- Guides and locks the height slide of a 0.3 kg laser head on the front of an engraver's carriage.
- Datum: the beam's centre height, on the carriage's middle line.
- Behind it: an acrylic plate with four M3 clearance holes at ±10 mm, 9 mm above and 15 mm below the datum. Screws come from behind.
- Axle washers on that plate leave 50 mm of width.
- The slide: 36 mm wide, 6.5 mm thick, 124 mm long. Its edges are square for 3 mm from the back, then slope in at 45 degrees. Its front must stand proud, as the head is screwed to it.
- At the lowest setting a stop screw in the slide rests on this part 17 mm above the datum, and the slide's lower end is 99 mm below it. From there it goes up 45 mm.
- Set and locked by hand, from either side.
- 2,000 a year.

The slide needs the same groove over its whole guided length, which is what an extrusion gives. Aluminium 6063-T6, anodised.

The section is 46 x 10 mm, 2 mm clear of the washers on each side. Its groove follows the slide with 0.2 mm of play on each side and is 5.5 mm deep, so the slide stands 1 mm proud and the head doesn't rub. The sloping lips keep it from falling forward.

The length comes from the settings. The top is at +17 mm, where the stop screw rests. Raised by 45 mm, the slide's lower end is at -54 mm, so the holder ends there: 71 mm, filled by the slide at every setting.

Four M3 threads go through the 4.5 mm web. One more M3 thread in each 4.8 mm side wall takes a thumb screw, level with the slide's square edge, so that it pushes on a flat.

The part in build123d (millimetres):

```python
"""Laser holder, upright: z = 0 is its lower end, 54 below the datum; y = 0 is the groove's floor, and the acrylic plate lies toward +y.
HOLDER_Z, HOLDER_SCREW_Z and THUMB_Z are heights above the table, where the datum is at 140."""

from build123d import *

HOLDER_W, HOLDER_T, HOLDER_WEB, HOLDER_L, HOLDER_Z = 46, 10, 4.5, 71, 86
HOLDER_SCREW_X = 10
HOLDER_SCREW_Z = (125, 149)
THUMB_Y = -1.6
THUMB_Z = 135
SLIDE_W = 36
SLIDE_LAND = 3
SLIDE_PLAY = 0.2
UP = (Align.CENTER, Align.CENTER, Align.MIN)
SIDES = (-1, 1)


def facing(point, z, x=None):
    return Location(Plane(point, x_dir=x, z_dir=z))


def dovetail(play, height):
    right = [(SLIDE_W / 2 + play, 0), (SLIDE_W / 2 + play, -SLIDE_LAND - play), (SLIDE_W / 2 + play - height + SLIDE_LAND + play, -height)]
    return [(-x, y) for x, y in right] + right[::-1]


def holder_section():
    with BuildSketch() as section:
        with Locations((0, HOLDER_WEB - HOLDER_T / 2)):
            RectangleRounded(HOLDER_W, HOLDER_T, 1)
        Polygon(*dovetail(SLIDE_PLAY, HOLDER_T - HOLDER_WEB), align=None, mode=Mode.SUBTRACT)
    return section.sketch


with BuildPart() as holder:
    extrude(holder_section(), amount=HOLDER_L)
    with Locations(*[facing((i * HOLDER_SCREW_X, 0, z - HOLDER_Z), (0, 1, 0)) for i in SIDES for z in HOLDER_SCREW_Z]):
        Cylinder(3 / 2, HOLDER_WEB, align=UP, mode=Mode.SUBTRACT)
    with Locations(facing((0, THUMB_Y, THUMB_Z - HOLDER_Z), (1, 0, 0))):
        Cylinder(3 / 2, HOLDER_W, mode=Mode.SUBTRACT)

result = holder.part
```
